Each rotor of a toy drone stands on a short upright shaft, turned by a plastic gear. Heights are in mm from the motor's axis.
1. Run in two bushes of 1.5 bore, one from -3.9 to -1.9 and one from 2.94 to 4.94.
2. Carry the gear, bore 1.44, from -1.0 to 2.9. It is pushed on from above. The rotor's lift must reach the upper bush through the gear's top face, even if the gear's grip slackens.
3. Carry the rotor's hub, bore 1.28, from 5.7 to 8.7. Its blades turn at 11.1. It is pressed on last, after the shaft has passed up through the upper bush.
4. Turn at up to 8,450 rpm with 4.4 mN m and 0.45 N of lift.
5. Stay above -5.1, the underside of the arm.
6. Stand damp grass and dust.
7. 800,000 a year are needed.

At 800,000 a year I head the shaft cold from wire. Turning it from bar as wide as the collar would cut away two thirds of the section over most of the length. Stainless 304 heads well and stands damp grass.

The main diameter is 1.46 mm, which leaves 0.04 mm of play in the bushes. A collar 2.6 mm across and 0.6 high sits under the gear, so lift passes through the collar, the gear and the bush whether or not the gear grips. It stays 0.3 mm clear of the lower bush.

Above 5.15 the shaft steps down to 1.3 mm. The hub's knurl can then pass through the gear and the upper bush without scraping either bore. Torsion in that end is only 16 × 4.4 / (π × 1.3³) = 10 MPa, but bending rules its size. The blades turn 5.65 mm above the foot of the thin end, at 5.45, so each newton of side load on them, from a knock or a lost blade, adds 32 × 5.65 / (π × 1.3³) = 26 MPa. I make it no thinner. Fine knurls are rolled at the two press seats, and both ends taper, to lead into the press fits above and the lower bush below.

CAD program (CadQuery, mm):

```python
"""Rotor shaft. Its seats for the gear and the hub are knurled; the knurls are not drawn. Its collar lifts the gear against the upper bush."""

import cadquery as cq

CROWN_LOW = -1.0
BUSH_BORE = 1.5
SHAFT_PLAY = 0.04  # in the bushes
SHAFT_D, SHAFT_LOW, SHAFT_HIGH, COLLAR_D, COLLAR_H = BUSH_BORE - SHAFT_PLAY, -4.6, 8.3, 2.6, 0.6
SHAFT_END_D, SHAFT_STEP = 1.3, 5.15  # the hub's end is thinner, so that its knurl passes gear and bush untouched
SHAFT_PROFILE = [(0, SHAFT_LOW), (SHAFT_D / 2 - 0.15, SHAFT_LOW), (SHAFT_D / 2, SHAFT_LOW + 0.3), (SHAFT_D / 2, CROWN_LOW - COLLAR_H),
                 (COLLAR_D / 2, CROWN_LOW - COLLAR_H), (COLLAR_D / 2, CROWN_LOW),
                 (SHAFT_D / 2, CROWN_LOW), (SHAFT_D / 2, SHAFT_STEP), (SHAFT_END_D / 2, SHAFT_STEP + 0.3),
                 (SHAFT_END_D / 2, SHAFT_HIGH - 0.3), (SHAFT_END_D / 2 - 0.15, SHAFT_HIGH), (0, SHAFT_HIGH)]

shaft = cq.Workplane("XZ").polyline(SHAFT_PROFILE).close().revolve(360, (0, 0, 0), (0, 1, 0))

result = shaft
```
